A worm motor turns a crank through this shaft, with 3.5 N m and 5 N m at peak. Distances run rearward from the crank's front face. The crank is 8 mm thick, with a 12 mm bore and a keyway for a 4 x 4 x 8 mm key opposite its arm. Two 6801 bearings (12 mm bore, inner rings 14.9 mm across) lie at 11.5 to 16.5 and 21 to 26 mm. A 1 mm sensor vane with a 15 mm bore lies at 32.2 to 33.2 mm; its two M3 screws, square to the arm, and its 2 mm dowel, 140° clockwise from the arm as seen from the front, are at 10.5 mm radius. The motor's 8 mm shaft reaches forward to 33 mm and has a 3 mm cross hole at 39.5 mm, along the arm. A fixed plate begins at 46 mm. Make 60 a year.

Everything sits on one axis in rising diameters, so I turn it from 303 bar in steps. The crank's seat is 11.98 mm, to slide on. The bearing seat is 12.005 mm, for a light press. A 14.8 mm shoulder at 26 mm stops the rear inner ring without touching its outer ring, and also centres the vane.

Behind it the shaft grows to a 27 mm hub, whose front face takes the vane's two M3 threads and its dowel. The hub ends at 45 mm, 1 mm clear of the plate. An 8 mm blind bore, 12.5 mm deep, takes the motor's shaft, and a 3 mm cross hole takes a spring pin. At 5 N m the pin sees 5,000 / 8 = 625 N at each side.

The keyway is 2.5 mm deep and open at the front; the key is laid in, and the crank slides on over it. Torsion in the 12 mm part is only about 15 MPa before the keyway's notch. Keyway, threads, dowel and cross hole must agree in angle, so the holes are made in a jig.

The model, in build123d:

```python
"""Crank shaft. Its axis is z, which runs rearward; the crank's front face lies at z = 60, and the arm points along +x."""

import math
from build123d import *

PITCH = {2.5: 0.45, 3: 0.5, 4: 0.7, 5: 0.8, 6: 1, 8: 1.25}
LEAD_IN = 0.5
SHAFT_GRIP = 0.005
DOWEL_D, DOWEL_L = 2, 6
SPINDLE_D = 12
INDEX_T = 1
CRANK_Y = 60
CRANK_T = 8
BEARING_Y = 70
BEARING_T = 16
FRAME_Y = 106
HUB_PIN = 99.5
KEY_W = 4
KEY_FLOOR = 3.5
VANE_Y, VANE_RING, VANE_DOWEL = 92.2, 10.5, 140
X, Y, Z = Vector(1, 0, 0), Vector(0, 1, 0), Vector(0, 0, 1)
CUT = Mode.SUBTRACT


def polar(r, angle, z=None):
    point = (r * math.cos(math.radians(angle)), r * math.sin(math.radians(angle)))
    return point if z is None else (*point, z)


def facing(at, way, x=None):
    """A place whose z axis points along way."""
    way = Vector(way)
    return Plane(at, x or (Y if abs(way.X) > 0.9 else X - way * way.X), way).location


def rod(start, way, d, length, mode=Mode.ADD):
    with Locations(facing(start, way)):
        Cylinder(d / 2, length, align=(Align.CENTER, Align.CENTER, Align.MIN), mode=mode)


def holes(starts, way, d, depth):
    with Locations(*(facing(start, way) for start in starts)):
        Cylinder(d / 2, depth, align=(Align.CENTER, Align.CENTER, Align.MIN), mode=CUT)


def drilled(starts, way, d, depth):
    """Blind holes that end in a 118 degree point."""
    holes(starts, way, d, depth)
    with Locations(*(facing(Vector(start) + Vector(way) * depth, way) for start in starts)):
        Cone(d / 2, 0, d / 2 / math.tan(math.radians(59)), align=(Align.CENTER, Align.CENTER, Align.MIN), mode=CUT)


def tapped(starts, way, d, depth):
    """Blind threads, drilled three pitches deeper."""
    holes(starts, way, d, depth)
    drilled(starts, way, round(d - PITCH[d], 1), depth + 3 * PITCH[d])


def revolved(outline, mode=Mode.ADD):
    """Turns an outline of (r, z) about z; a corner's third number is its radius."""
    with BuildSketch(Plane.XZ) as section:
        Polygon(*(corner[:2] for corner in outline), align=None)
        for corner in outline:
            if len(corner) == 3 and corner[2]:
                fillet(section.vertices().sort_by_distance((*corner[:2], 0))[0], corner[2])
    revolve(section.sketch, Axis.Z, mode=mode)


def turned(start, steps, edge=LEAD_IN):
    """Diameters one after another up z, each as (d, z of its end), with the outer corners chamfered."""
    outline, sizes = [(0, start)], [0, *(d for d, _ in steps), 0]
    for (d, end), before, after in zip(steps, sizes, sizes[2:]):
        low, high = (edge if d - other > 2.5 * edge else 0 for other in (before, after))
        outline += [(d / 2 - low, start), (d / 2, start + low), (d / 2, end - high), (d / 2 - high, end)]
        start = end
    revolved(list(dict.fromkeys([*outline, (0, start)])))


front, shoulder, rear = CRANK_Y, VANE_Y + INDEX_T, FRAME_Y - 1
with BuildPart() as shaft:
    turned(front, [(SPINDLE_D - 0.02, BEARING_Y), (SPINDLE_D + SHAFT_GRIP, BEARING_Y + BEARING_T), (14.8, shoulder), (27, rear)], 0.3)
    holes([(0, 0, rear)], -Z, 8, 12.5)
    revolved([(0, rear - 1), (4, rear - 1), (5, rear), (0, rear)], CUT)
    drilled([(0, 0, rear)], -Z, 7.8, 13.5)
    with BuildSketch(Plane.YZ.offset(-KEY_FLOOR)):
        with Locations((0, front)):
            SlotOverall(2 * CRANK_T, KEY_W, rotation=90)
    extrude(amount=-KEY_W, mode=CUT)
    rod((14, 0, HUB_PIN), -X, 3, 28, CUT)
    drilled([polar(VANE_RING, VANE_DOWEL, shoulder)], Z, DOWEL_D, DOWEL_L)
    tapped([(0, s * VANE_RING, shoulder) for s in (-1, 1)], Z, 3, 6)

result = shaft.part
```
